The water tank of a window robot is filled through a slot and then hangs on its side, so the slot needs a closure that wet fingers can open. Yearly need: 60,000.

Datum is the slot's centre on the neck's flat top. The slot has round ends, is 20 x 5.5 mm and goes through a 1.5 mm wall. Along the slot the neck reaches 17 mm one way and 18 the other, and the shell round it leaves no more. The neck's two inward corners are rounded to 5 mm, and the shell follows them. Across it, the flat runs from 5.3 mm inward to 4.1 outward; there the side falls away at 39.5°. Beneath the wall, 7.2 mm is free across the slot.

The tank holds 30 ml, with a water column of 63 mm at most. Air must get in as the water is sprayed out, but water mustn't run out the same way.

A soft part can seal a plain slot without a thread or a separate gasket, so this is pressed silicone.

The plug is 0.25 mm larger than the slot all round and grips it through the wall. Below the wall a bead stands 0.7 mm beyond the slot's edge and catches under it. Its lower edge has a 1 mm chamfer to lead it in. The plug is hollow, with walls of about 1.5 mm, so it can fold inward as the bead passes.

The flap is 1.6 mm thick and reaches about 5 mm past the flat, over the falling side. A 14 mm round tab goes 3 mm further, so a finger gets under it.

A 0.4 mm hole lets air in. Surface tension holds 4 x 0.072/0.0004 = 720 Pa there, or 73 mm of clean water, against the tank's 63 mm.

CAD program (CadQuery, mm):

```python
"""Stopper.

Drawn in the robot's frame: the slot's centre on the neck's flat top lies at (11, 48.3, 64.8).
X runs along the slot, Y outward across it, and Z up out of the tank.
"""

import cadquery as cq

NECK_X = (-6, 29)
NECK_Y = 43
NECK_TOP_Z = 64.8
NECK_CORNER = 5
TANK_WALL = 1.5
FILLER = (11, 48.3, 20, 5.5)  # x, y, length, width
STOPPER = (0.25, 0.7, 0.4)  # grip and bead over the filler, air hole
FLAP = 1.6
FLAP_Y = 57.5
TAB = (3, 53.5, 14)  # x, y, diameter


def filler(more, z0, z1):
    x, y, length, width = FILLER
    return cq.Workplane("XY", origin=(x, y, z0)).slot2D(length + 2 * more, width + 2 * more).extrude(z1 - z0)


x0, x1 = NECK_X[0] + 0.5, NECK_X[1] - 0.5
(grip, bead, air), under = STOPPER, NECK_TOP_Z - TANK_WALL
top = cq.Workplane("XY", origin=(0, 0, NECK_TOP_Z))

flap = (
    top.polyline([(x0, NECK_Y + 0.3), (x1, NECK_Y + 0.3), (x1, FLAP_Y), (x0 + 4, FLAP_Y), (x0, FLAP_Y - 5)])
    .close()
    .extrude(FLAP)
    .edges("|Z and <Y")
    .fillet(NECK_CORNER - 0.5)
    .edges("|Z and >X and >Y")
    .fillet(1.5)
)
tab = top.moveTo(*TAB[:2]).circle(TAB[2] / 2).extrude(FLAP)  # pull tab

stopper = (
    flap.union(tab)
    .union(filler(grip, under, NECK_TOP_Z))
    .union(filler(bead, under - 1.7, under).faces("<Z").edges().chamfer(1))  # the bead catches under the neck's wall
    .cut(filler(-1.2, under - 1.7, NECK_TOP_Z))
    .cut(top.moveTo(*FILLER[:2]).circle(air / 2).extrude(FLAP))  # lets air in; too fine for water to run out
)

result = stopper
```
